A pump's eccentric and roller shake its shaft: 513 g at 5 mm radius, or about 2,570 g·mm. Identical weights on the motor's rotor cancel this, six below it opposite the eccentric and two above it on the eccentric's side.

- Each must give about 2,570 / (6 − 2) = 640 g·mm; the finished rotor is then trimmed.
- They lie on the rotor's flat copper end rings. Four 4 mm rivets pass through the rotor at 24.5 mm radius, 90° apart; two of them stand 45° either side of the weight's middle.
- A fixed bearing hub of 17 mm radius stands inside the lower stack.
- Nothing may reach past 36 mm radius, as the rotor is pushed through the stator.
- The stack of six has 20 mm of height.
- 2850 rpm, in hot oil and helium, beside the motor's stray field.
- No dedicated tool over £2,000; 1,200 a year.

Stacking one flat part gives both weights from a single laser-cut outline, with no die. Brass is 9% denser than steel and does not draw the stray field.

The plate is part of a ring, from 19 to 35.5 mm radius. That clears the bearing hub by 2 mm and stays inside the 36 mm limit. It spans 150°: a half ring would weigh a fifth more and balance only 3.5% more, because its ends pull almost sideways.

At 3.04 mm thick, each plate gives 2 × sin 75° / 3 × (35.5³ − 19³) × 3.04 × 0.00853 = 632 g·mm, or about 620 with its holes. Six make 18.2 mm, within the height allowed.

Two 4.2 mm holes take the rivets at ±45°. At 2850 rpm the lower stack pulls with 6 × 0.00062 × 298² = 330 N, or 13 MPa of shear in two 4 mm rivets.

CAD program (CadQuery, mm):

```python
"""Balance plate."""

import math
import cadquery as cq

THICK = 3.04
RIVET_R = 24.5
RIVET_ANGLES = (-45, 45, 135, 225)
RIVET_HOLE = 4.2
WEIGHT_RADII = (19, 35.5)
WEIGHT_ARC = 150


def polar(r, angle):
    return r * math.cos(math.radians(angle)), r * math.sin(math.radians(angle))


RIVETS = [polar(RIVET_R, a) for a in RIVET_ANGLES]

inner, outer = WEIGHT_RADII
plate = (
    cq.Workplane("XY")
    .moveTo(*polar(inner, -WEIGHT_ARC / 2))
    .lineTo(*polar(outer, -WEIGHT_ARC / 2))
    .threePointArc((outer, 0), polar(outer, WEIGHT_ARC / 2))
    .lineTo(*polar(inner, WEIGHT_ARC / 2))
    .threePointArc((inner, 0), polar(inner, -WEIGHT_ARC / 2))
    .close()
    .extrude(THICK)
    .edges("|Z")
    .fillet(2)
    .faces(">Z")
    .workplane(origin=(0, 0, 0))
    .pushPoints(RIVETS[:2])
    .hole(RIVET_HOLE)
)

result = plate
```
